This carrier holds a motor controller board upright in a saw's grip. Heights start at the foot's outer face; sideways places at the grip's middle.

- Foot plate: 3.5 mm thick. Two M3 screws come up through it, 13 mm either side, and need seals. Two contacts with leads stand between them.
- Grip: an oval pocket, 46 x 26 mm, up to 110 mm; then a 25 mm round duct to 150 mm. Its axis is 2 mm from the screws' plane, on the board's component side.
- Board: 1.6 mm thick, underside 1.2 mm behind the screws' plane. 31 mm wide from 18 to 86 mm, then 21.6 mm wide to 124 mm, with an ear out to 21.2 mm on one side from 99 to 108.5 mm. Four M2.5 screws, in 2.7 mm holes, 11.5 mm either side, at 22 and 82 mm. Leads are soldered through it.

Sensors on the ear and at the top must sit within 0.1 mm sideways. The board is potted against steam, and carries 10 A. 1,500 a year.

Potting needs a trough and the 10 A electronics need a path for heat, so the tray is milled from 6061-T6 aluminium, with walls round the whole board.

It is 10 mm thick. The board rests on ledges at its screws, with a well 2.1 mm deep beneath for the soldered leads. The floor under the well is 1.7 mm thick. Above the board, 4.6 mm remains for components and resin.

The grip's duct places the sensors, and the tray's top is cut to a 24.94 mm round for it. A 24.8 mm round would let the tray shift 0.1 mm, which is all that the sensors may. The round may be 0.02 mm under size, and the grip's designer is asked for a duct at most 0.02 mm over 25 mm, so the tray can shift (0.06 + 0.04) / 2 = 0.05 mm to either side. Round the ear, the tray is cut to the pocket's oval less 0.2 mm, which it can reach on that side only. Lower down it is 34.5 mm wide and clears the pocket.

The board can also tilt on its screws, which would move its top another 0.2 mm and put the sensor there 0.25 mm off. So a jig grips the tray by its round, and holds the sensors within 0.03 mm of their places on the tray while the board's screws are tightened. With the tray's shift that makes 0.08 mm, and leaves 0.02 mm for any lean of the tray.

The foot end is solid, for two M3 threads 8 mm deep. Each starts in a recess, 5.6 mm across and 0.8 mm deep, which squeezes a 1 mm O-ring round the screw. An 18 mm wide notch between them clears the contacts and their leads.

The part in CadQuery (millimetres):

```python
"""Controller tray, laid flat: Y is the height from the foot's outer face, X is sideways from the grip's middle,
and Z runs from the screws' plane towards the board's component side."""

import cadquery as cq

EDGE = 0.3
POCKET_L = 46
POCKET_W = 26
DUCT_D = 25
PLATE_T = 3.5
TRAY_SCREW = 13
M3_TAPPED = 8
M3_DRILLED = 10
SCREW_GLAND = (5.6, 0.8)
BOARD_W = 31
BOARD_START = 18
BOARD_SHOULDER = 86
FINGER_W = 21.6
BOARD_END = 124
BOARD_Z = -1.2
BOARD_R = 1.7
EAR_X, EAR_START, EAR_END = -21.2, 99, 108.5  # the board's ear, which carries a sensor
BOARD_HOLES = [(x, y) for x in (-11.5, 11.5) for y in (BOARD_START + 4, BOARD_SHOULDER - 4)]
TRAY_W, TRAY_T, TRAY_Y, TRAY_FLOOR, TRAY_NOTCH, TRAY_PLAY, TRAY_WALL = 34.5, 10, 2, -3.3, (18, 12), 0.2, 1.2
DUCT_PLAY = 0.06  # the duct places the tray, and a jig places the sensors on it
TRAY_END, TRAY_FINGER, TRAY_EAR = BOARD_END + TRAY_WALL, DUCT_D - DUCT_PLAY, (TRAY_PLAY - POCKET_L) / 2


def patches(radius, floor, *boxes):
    """Rectangles (left, right, from, to) as one block with round corners, as thick as the tray."""
    block = cq.Workplane("XY")
    for left, right, start, end in boxes:
        block = block.union(
            cq.Workplane("XY", origin=(left, start, floor)).box(right - left, end - start, TRAY_T, centered=False)
        )
    return block.edges("|Z").fillet(radius)


def board_boxes(grow=0):
    boxes = [
        (-BOARD_W / 2, BOARD_W / 2, BOARD_START, BOARD_SHOULDER),
        (-FINGER_W / 2, FINGER_W / 2, BOARD_START, BOARD_END),
        (EAR_X, 0, EAR_START, EAR_END),
    ]
    return [(left - grow, right + grow, start - grow, end + grow) for left, right, start, end in boxes]


def board_room(grow=0):
    return patches(BOARD_R, BOARD_Z, *board_boxes(grow))


def tray_well():
    """Room under the board for its leads, between four screw ledges."""
    body, finger, ear = board_boxes(-EDGE)
    return patches(
        BOARD_R,
        TRAY_FLOOR,
        (*body[:2], BOARD_START + 8, BOARD_SHOULDER - 8),
        (-7, 7, *finger[2:]),
        (*finger[:2], BOARD_SHOULDER, finger[3]),
        ear,
    )


def tray_block():
    outline = patches(
        2.1,
        -TRAY_T / 2,
        (-TRAY_W / 2, TRAY_W / 2, 0, BOARD_SHOULDER + TRAY_WALL),
        (-TRAY_FINGER / 2, TRAY_FINGER / 2, 0, TRAY_END),
        (TRAY_EAR, 0, EAR_START - TRAY_WALL, EAR_END + TRAY_WALL),
    )
    front = cq.Workplane("XY", origin=(0, PLATE_T - 10, 0)).box(2 * TRAY_W, 10, 2 * TRAY_T, centered=(True, False, True))
    notch = (
        cq.Workplane("XY", origin=(0, PLATE_T, 0))
        .box(TRAY_NOTCH[0], 2 * TRAY_NOTCH[1], 2 * TRAY_T)
        .edges("|Z")
        .fillet(4)
    )
    return outline.cut(front).cut(notch)


def tray_fits():
    """The grip's duct places the sensors, and its pocket clears the ear: two cutters, which round the tray to each, less play."""
    pocket_start, duct_start = EAR_START - 2 * TRAY_WALL, EAR_END + TRAY_WALL
    pocket = (
        cq.Workplane("XZ", origin=(0, pocket_start, 0))
        .rect(2 * POCKET_L, 2 * POCKET_W)
        .moveTo(0, TRAY_Y)
        .slot2D(POCKET_L - TRAY_PLAY, POCKET_W - TRAY_PLAY)
        .extrude(pocket_start - TRAY_END)
    )
    duct = (
        cq.Workplane("XZ", origin=(0, duct_start, 0))
        .rect(2 * POCKET_L, 2 * POCKET_W)
        .moveTo(0, TRAY_Y)
        .circle(TRAY_FINGER / 2)
        .extrude(duct_start - TRAY_END)
    )
    return pocket, duct


tray = tray_block().cut(board_room(TRAY_PLAY)).cut(tray_well())
for fit in tray_fits():
    tray = tray.cut(fit)
tray = tray.cut(cq.Workplane("XY").pushPoints(BOARD_HOLES).circle(1.25).extrude(TRAY_T, both=True))
for radius, depth in (
    (1.5, M3_TAPPED),
    (1.25, M3_DRILLED),
    (SCREW_GLAND[0] / 2, SCREW_GLAND[1]),  # an O-ring here seals the screw's hole
):
    tray = tray.cut(
        cq.Workplane("XZ", origin=(0, PLATE_T, 0))
        .pushPoints([(-TRAY_SCREW, 0), (TRAY_SCREW, 0)])
        .circle(radius)
        .extrude(-depth)
    )

result = tray
```
